Inside the sheet shell of a split furnace, each half has one upright at the hinge side that ties shell, end caps, lining and hinges together and serves as that half's earth bar for up to three wires with M5 rings; 60 are needed a year. From the shell's inner face, the parting plane and mid-height, the end caps lie 400 mm apart with M5 screws 6 mm in and 23 mm behind the plane; M5 hinge screws come through the shell 18 mm behind the plane at ±112 and ±148 mm; and the lining's M4 screws, 6 mm in at ±170 mm, draw it against spacers that end 8 mm behind the plane. The door weighs about 100 N, with its centre about 190 mm from the hinge pin; heater leads pass 13 mm in from the shell, and a window starts 58 mm behind the plane.

Everything meets this post at right angles, so a length of flat bar does the job. It is 6061-T6, 30 x 12 mm, sawn to 400 mm, then drilled and tapped in a jig. It stays bare, because a coat would insulate the earth rings.

- **Thickness, 12 mm:** it fits in the 13 mm beside the leads. It gives the hinge screws a full thread and leaves 3.5 mm on either side of the M5 threads in the ends.
- **Hinge load:** the open door pulls on the upper hinge with 100 N x 190 / 260 = 73 N, shared by two M5 screws.
- **Width, 30 mm:** from 8 to 38 mm behind the parting plane, well short of the window.
- **Earth threads:** three M5 near one end, 14 mm apart, one for each ring. They lie 22 mm from the front edge, beyond the lining's M4 holes, which are about 12 mm deep with their cores.

The model, in CadQuery:

```python
"""Hinge post.

The origin is the post's middle: 6 mm in from the shell's inner face, 23 mm behind the parting plane and at mid-height.
y points away from the parting plane, and z along the post.
"""

import cadquery as cq

SIDES = (-1, 1)
FURNACE_H = 403
SHELL_T = 1.5
INSIDE_H = FURNACE_H - 2 * SHELL_T
SIDE_POST = (12, 30)
PARTING_Y = 5
SPACER_T = 3
SIDE_POST_Y = PARTING_Y + SPACER_T + SIDE_POST[1] / 2
LINER_SCREWS = (-170, 170)
POST_EARTHS = {name: (30, -177 + 14 * k) for k, name in enumerate(("link", "bond", "feed"))}
HINGE_Z = 130
HINGE_HOLE = 18
PITCH = {3: 0.5, 4: 0.7, 5: 0.8, 6: 1, 8: 1.25, 12: 1.75}


def drill(body, face, d, points, depth):
    return body.faces(face).workplane(origin=(0, 0, 0)).pushPoints(points).hole(d, depth)


def tap(body, face, d, points, depth):
    """Blind threads; the core hole runs three pitches further."""
    body = drill(body, face, d, points, depth)
    return drill(body, face, d - PITCH[d], points, depth + 3 * PITCH[d])


HINGE_SCREWS = [(HINGE_HOLE, i * HINGE_Z + j * HINGE_HOLE) for i in SIDES for j in SIDES]


def furnace_post(wide, deep):
    body = cq.Workplane("XY").box(wide, deep, INSIDE_H)
    for face in ("<Z", ">Z"):
        body = tap(body, face, 5, [(0, 0)], 12)
    return body


def side_post():
    return tap(furnace_post(*SIDE_POST), "<Y", 4, [(0, z) for z in LINER_SCREWS], 10)


def across_post(body, d, holes):
    drills = (
        cq.Workplane("YZ")
        .pushPoints([(y - SIDE_POST_Y, z) for y, z in holes])
        .circle(d / 2)
        .extrude(SIDE_POST[0] / 2, both=True)
    )
    return body.cut(drills)


result = across_post(side_post(), 5, [*HINGE_SCREWS, *POST_EARTHS.values()])
```
